Four of these carry the robot's cabinet above its base, across a slit through which a lidar looks out; that makes 800 a year. Each stands between two 6 mm aluminium plates whose facing surfaces are 63 mm apart, and an M8 x 20 button-head screw comes through each plate on the post's axis. From the lidar's axis the nearer pair is 240 mm away and the farther pair 407, and the four together may hide no more than 20 degrees. A person pushing the cabinet's top with 100 N, 935 mm above the lower plate, must not loosen them; front and rear pairs are 310 mm apart.

The post must be slim for the lidar yet wide enough to stand square on the plates. At 20 mm diameter the near posts hide 4.8 degrees each and the far ones 2.8, together 15 of the 20 allowed. Around an M8 thread that leaves a 6 mm wall and a broad ring to clamp on.

The push gives 100 x 0.935 = 94 N m, or about 300 N of pull on a pair. That is little for M8, so 6061 aluminium is ample.

It is bright round bar, faced to 63 mm in a lathe and tapped at both ends. The screws enter 14 mm and the threads are 17 deep, so they never bottom. About 21 mm of solid bar remains between the two drilled holes. The ends have 0.5 mm chamfers, and both are alike, so a post can't be fitted upside down.

The part in build123d (millimetres):

```python
"""Slit post."""

from collections import namedtuple
from build123d import *

UP = (0, 0, 1)
DOWN = (0, 0, -1)
ON, UNDER = (Align.CENTER, Align.CENTER, Align.MIN), (Align.CENTER, Align.CENTER, Align.MAX)
PITCH = {3: 0.5, 4: 0.7, 5: 0.8, 6: 1, 8: 1.25}
CLEAR = {3: 3.4, 4: 4.5, 5: 5.5, 6: 6.6, 8: 9}
SUNK_HEAD = 2.24  # ISO 10642 head, in thread diameters
WALL = 3
SKIRT_TOP = 188
BAND_Z = 215
DECK_TOP = SKIRT_TOP - WALL
POST_D = 20
BAND_STANDOFF = 30
FLOOR_Z = BAND_Z + WALL + BAND_STANDOFF


def facing(at, way, x_dir=None):
    """A place whose z points that way."""
    return Location(Plane(origin=at, z_dir=way, x_dir=x_dir))


Holes = namedtuple("Holes", "kind d points way depth blind fine runout", defaults=(False, None, 3))


def drill(table):
    """Cuts those holes in the part being built; threads stand at their major diameter."""
    for kind, d, points, way, depth, blind, _, runout in table:
        with Locations(*[facing(p, way) * Rot(0, 0, 30) for p in points]):
            with Locations((0, 0, 0.5)):
                Cylinder((CLEAR[d] if kind == "sunk" else d) / 2, depth + 0.5, align=UNDER, mode=Mode.SUBTRACT)
            if kind == "sunk":
                with Locations((0, 0, 0.5)):
                    Cone(d / 2, SUNK_HEAD * d / 2 + 0.5, (SUNK_HEAD - 1) * d / 2 + 0.5, align=UNDER, mode=Mode.SUBTRACT)
            if blind:
                Cylinder((d - PITCH[d]) / 2, depth + runout * PITCH[d], align=UNDER, mode=Mode.SUBTRACT)


POST_L = FLOOR_Z - DECK_TOP
M8_DEPTH = 17
d = POST_D
length = POST_L
thread = 8
depth = M8_DEPTH

with BuildPart() as bar:
    Cylinder(d / 2, length, align=ON)
    chamfer(bar.edges().filter_by(GeomType.CIRCLE), 0.5)
    drill([Holes("tap", thread, [(0, 0, 0)], DOWN, depth, True), Holes("tap", thread, [(0, 0, length)], UP, depth, True)])

result = bar.part
```
